We need a ring that passes a stool's weight from its upright tube to the collar below. The tube is S355, 25 mm across, turned down to 24.6 mm above a shoulder. Take that shoulder as the datum: the ring's underside lies level with it.

The collar's top face is at the same level. It has a 25 mm bore and is 30 mm across, and three openings leave about two thirds of its circumference to bear on. It pushes the ring upward, away from the shoulder, with up to 1,000 N.

A bolt head 18 mm across sits on the tube, centred 23.5 mm above the datum, and must stay clear. Hands touch this area when the stool is folded. The tube is chromed with the ring already on it. Quantity: 20,000 a year.

The load lifts the ring off its shoulder, so the joint to the tube has to carry all of it. I braze it. With a height of 4.5 mm the joint has π × 24.6 × 4.5 = 348 mm², and 1,000 N shears it at only 2.9 MPa. The 24.7 mm bore leaves 0.05 mm all round for the braze.

The ring is 29.5 mm across, just inside the collar's edge. Both outer edges are rounded 1.5 mm for the hands. That leaves a flat underside out to 26.5 mm, about 40 mm² on the broken collar, or 25 MPa.

Mild steel S235 is enough at these stresses. The ring is turned, bored and parted from tube, and ends 10 mm below the bolt head.

CAD program (CadQuery, mm):

```python
"""Bead ring. Stands on z = 0, and bears there on the upper collar."""

import cadquery as cq

BEAD_D = 29.5
BEAD_H = 4.5
BEAD_EDGE = 1.5
MOUTH_D = 24.6  # turned down to a shoulder, which sets the bead's height in the furnace
BEAD_BORE = MOUTH_D + 0.1  # room for the braze

result = (
    cq.Workplane("XY")
    .circle(BEAD_D / 2)
    .extrude(BEAD_H)
    .edges("%CIRCLE")
    .fillet(BEAD_EDGE)
    .cut(cq.Workplane("XY").circle(BEAD_BORE / 2).extrude(BEAD_H))
)
```
